- Job: gives the screws of a guide rail something to pull against inside an aluminium beam.
- Rail: 580 mm long, 15 mm wide, ten M4 x 16 screws at 60 mm pitch, the first 20 mm from the end. Each screw reaches 6.3 mm below the rail's seat.
- Beam: 592 mm long. Below the seat are 2 mm thick lips with a 5.1 mm gap between them, then a slot 10.6 mm wide and 5.6 mm high, open at both beam ends.
- Load: a knock on the carriage can lift one screw with 1,500 N.
- Dry indoor air.
- 600 beams a year.

Ten loose nuts would each have to be found under the rail with a screw. One strip, as long as the rail, slides in from the beam's end and brings all ten threads into line at once. At 10 x 5 mm it is a stock flat bar size and leaves 0.6 mm of play each way in the slot, enough to slide over 580 mm.

The screws pass the 2 mm lips and reach 4.3 mm into the strip. Taking half of the thread's cylinder as metal, 1,500 N / (π x 4 x 4.3 / 2) is 56 MPa in shear, which S235 carries easily. The bar is sawn, then drilled and tapped right through in a jig, ten M4 holes at 60 mm. Zinc plating keeps it from rusting where nobody can see it.

CAD program (CadQuery, mm):

```python
"""Nut strip."""

import cadquery as cq

STROKE = 500
CARRIAGE_L = 80
STRIP_W = 10
STRIP_T = 5
RAIL_L = STROKE + CARRIAGE_L
RAIL_PITCH = 60
RAIL_HOLES = [(k - (RAIL_L // RAIL_PITCH) / 2) * RAIL_PITCH for k in range(RAIL_L // RAIL_PITCH + 1)]

strip = (
    cq.Workplane("XY")
    .rect(RAIL_L, STRIP_W)
    .extrude(-STRIP_T)
    .faces(">Z")
    .workplane(origin=(0, 0, 0))
    .pushPoints([(x, 0) for x in RAIL_HOLES])
    .hole(4)
)

result = strip
```
